A floor robot has four small gearboxes, two for wheels and two for brushes, and one cluster gear is to serve them all: 400,000 a year.

It runs loose on a fixed steel pin of 2 mm. Heights count from the gearbox's motor face. A pinion of 12 teeth, module 0.5, shifted +0.3, drives it at 15.1 mm centres and heights 5.6 to 9.8. It drives either a 48-tooth gear at 18.1 mm or a 36-tooth gear at 14.5 mm, both module 0.6, shifted −0.3, at heights 10.1 to 15.6. The first step must reduce 4:1, and so must the 48-tooth one. All partners are polyamide 6.

Fixed thrust faces stand at 5.6 and 16.1. In the lower layer, keep within 12.9 mm of the pin. The worst tooth load is 28 N on the output side, for moments; speed is up to 440 rpm. Greased once, for life.

The ratios fix the teeth: 48 on the driven side, and 12 on the output, which gives 4:1 into 48 teeth. The small pinion is shifted by +0.3 and the large wheel by −0.3, to match their partners and thicken the pinion's roots.

The pinion carries the load. With 5.5 mm of meshing face, 28 N gives 28 / (5.5 × 0.6 × 0.25) = 34 MPa at the root. Acetal bears that for moments, and it runs well against polyamide, better than a plastic on itself.

The wheel is 3.5 mm thick at its teeth and reaches 12.35 mm from the pin. Its web is thinned to 2 mm, which evens out the shrinkage and gives the gate a sunken place. A collar of 4.4 mm, 0.25 mm high, keeps the rest of the face off its seat. The bore is 2.1 mm, and 0.35 mm of end play remains. Injection moulding makes both rows of teeth in one shot, so they stay true to each other.

CAD program (build123d, mm):

```python
"""Second gear."""

import math
from build123d import *

DRAFT = 0.5
R = 150
PINION = 12
WHEEL = 48
FINE = 0.5
COARSE = 0.6
SHIFT = 0.3
BACKLASH = 0.1
CASE_END = 18.3
LAYERS = [(2.6, 5.6), (6, 9.5), (10.1, 15.6)]
CLUSTER_WEB = 2
GEAR_PIN = 2
ADD = Mode.ADD
CUT = Mode.SUBTRACT


def discs(diameter, *places):
    with BuildSketch() as sketch, Locations(*places or [(0, 0)]):
        Circle(diameter / 2)
    return sketch.sketch


def level_edges(body, height):
    return body.edges().filter_by(lambda edge: all(abs((edge @ t).Z - height) < 0.001 for t in (0, 0.5, 1)))


def rooted(body, start, way, radius):
    """The body with a fillet round its root, as it stands on a face at that height."""
    ground = Solid.extrude(Face.make_rect(8 * R, 8 * R, Plane.XY.offset(start)), -way)
    standing = body.fuse(ground)
    return standing.fillet(radius, level_edges(standing, start).filter_by(lambda edge: edge.length < 7 * R)).cut(ground)


def prism(outline, start, end, draft=DRAFT, mode=ADD, on=Plane.XY, root=0, tip=0):
    """Extrudes an outline from one height to another; it narrows on the way by the draft. Its start blends into what it stands on by the radius root; tip rounds its end, or a pocket's floor."""
    way, bodies = Vector(0, 0, end - start), []
    for face in outline.faces():
        body = Solid.extrude(face.moved(Pos(0, 0, start)), way)
        if draft:
            walls = [f for f in body.faces() if abs(f.normal_at().Z) < 0.5]
            body = body.draft(walls, Plane((0, 0, start), z_dir=way), draft)
        if tip:
            body = body.fillet(tip, level_edges(body, end))
        if root:
            body = rooted(body, start, way, root)
        bodies.append(body.moved(on.location if isinstance(on, Plane) else on))
    add(bodies, mode=mode)


def gear(teeth, module, shift, phase=0):
    """Involute spur gear, 20 degrees, with a tooth on +x before it is turned by phase."""
    pressure, pitch = math.radians(20), teeth * module / 2
    base, tip, root = pitch * math.cos(pressure), pitch + module * (1 + shift), pitch - module * (1.25 - shift)
    involute = lambda angle: math.tan(angle) - angle
    half = lambda r: (math.pi / 2 + 2 * shift * math.tan(pressure) - BACKLASH / module / 2) / teeth + involute(pressure) - involute(math.acos(base / max(r, base)))
    foot = base if base > root + 0.2 else root
    middle = (foot + tip) / 2
    edges = []
    for k in range(teeth):
        at = lambda r, side, n=k: Vector(r, 0).rotate(Axis.Z, phase + 360 * n / teeth + side * math.degrees(half(r)))
        edges += [Edge.make_three_point_arc(at(foot, side), at(middle, side), at(tip, side)) for side in (-1, 1)]
        edges += [Edge.make_line(at(tip, -1), at(tip, 1)), Edge.make_line(at(root, 1), at(root, -1, k + 1))]
        edges += [Edge.make_line(at(root, side), at(foot, side)) for side in (-1, 1) if foot > root]
    return Face(Wire(edges))


layer = 1
module = COARSE

low, high = LAYERS[layer]
with BuildPart() as gears:
    prism(gear(WHEEL, FINE, -SHIFT, 180 / WHEEL), low, high, 0)
    prism(discs(19) - discs(6), low, high - CLUSTER_WEB, 0, CUT)
    prism(gear(PINION, module, SHIFT), high, LAYERS[layer + 1][1] + 0.3, 0)
    prism(discs(4.4), low, low - 0.25, 0)
    prism(discs(GEAR_PIN + 0.1), 0, CASE_END, 0, CUT)

result = gears.part
```
